Two walls close the left and right of a vibrating hopper for loose metal parts, 400 a year, and lead the parts down to a chute without rust or paint reaching them. Each fits between a front and a rear wall that stand 80 mm apart; above the chute's floor, its outside runs upright at 86 mm from the middle from height 138 down to about 95, then inward to the top edge of the chute's wall, 32 mm from the middle at height 57. The store holds about 5 kg and shakes by tenths of a millimetre.

The wall has an upright part for volume and a sloping part that leads to the chute. Both come from one strip of 2 mm stainless 304, 80 mm wide, laser-cut and bent once. A joint at the bend would need another weld just where the parts slide.

The bend is 55°, so the lower part lies 35° above level. Parts slide down it by themselves while friction stays below tan 35° = 0.7, and the vibration helps. A steeper slope would cost volume at the same height.

The inside bend radius is 2 mm, equal to the sheet. The two flats are 41.1 and 63.8 mm long, so that with the bend they end at the rim and at the chute's wall. Both ends of the strip are square, so the same piece serves left and right. It is tumbled before welding and passivated after it.

CAD program (FreeCAD, mm):

```python
"""Hopper side, drawn lying: x runs down from the rim, y is centred between the front and rear walls, and the upright part's outside is z = 0.
The heights below count from the bench, where the chute's floor is at 162."""

import math
import FreeCAD as App
import Part
from FreeCAD import Vector

BASE_Z = 38
VIBRATOR_SIZE = (100, 130, 120)
HOPPER_T = 2
HOPPER_W = 172
HOPPER_D = 80
HOPPER_TOP = 300
HOPPER_SLOPE = 55
CHUTE_W = 64
CHUTE_WALL = 59
CHUTE_Z = BASE_Z + VIBRATOR_SIZE[2] + HOPPER_T
HOPPER_NECK = CHUTE_Z + CHUTE_WALL
HOPPER_SHOULDER = HOPPER_NECK + (HOPPER_W - CHUTE_W) / 2 / math.tan(math.radians(HOPPER_SLOPE))


def polar(r, angle):
    return r * math.cos(math.radians(angle)), r * math.sin(math.radians(angle))


HOPPER_SETBACK = 2 * HOPPER_T * math.tan(math.radians(HOPPER_SLOPE / 2))
HOPPER_UPRIGHT = HOPPER_TOP - HOPPER_SHOULDER - HOPPER_SETBACK
HOPPER_LEG = (HOPPER_W - CHUTE_W) / 2 / math.sin(math.radians(HOPPER_SLOPE)) - HOPPER_SETBACK


def bend_point(r, angle, along=0):
    """Point at radius r of the bend, turned by angle, then moved along the sheet."""
    x, z = polar(r, angle - 90)
    dx, dz = polar(along, angle)
    return Vector(HOPPER_UPRIGHT + x + dx, -HOPPER_D / 2, 2 * HOPPER_T + z + dz)


outside = [bend_point(2 * HOPPER_T, a) for a in (0, HOPPER_SLOPE / 2, HOPPER_SLOPE)]
inside = [bend_point(HOPPER_T, a) for a in (HOPPER_SLOPE, HOPPER_SLOPE / 2, 0)]
rim_outside = Vector(0, -HOPPER_D / 2, 0)
rim_inside = Vector(0, -HOPPER_D / 2, HOPPER_T)
end_outside = bend_point(2 * HOPPER_T, HOPPER_SLOPE, HOPPER_LEG)
end_inside = bend_point(HOPPER_T, HOPPER_SLOPE, HOPPER_LEG)

profile = Part.Wire([
    Part.LineSegment(rim_outside, outside[0]).toShape(),
    Part.Arc(*outside).toShape(),
    Part.LineSegment(outside[2], end_outside).toShape(),
    Part.LineSegment(end_outside, end_inside).toShape(),
    Part.LineSegment(end_inside, inside[0]).toShape(),
    Part.Arc(*inside).toShape(),
    Part.LineSegment(inside[2], rim_inside).toShape(),
    Part.LineSegment(rim_inside, rim_outside).toShape(),
])
wall = Part.Face(profile).extrude(Vector(0, HOPPER_D, 0))

result = wall
Part.show(result)
```
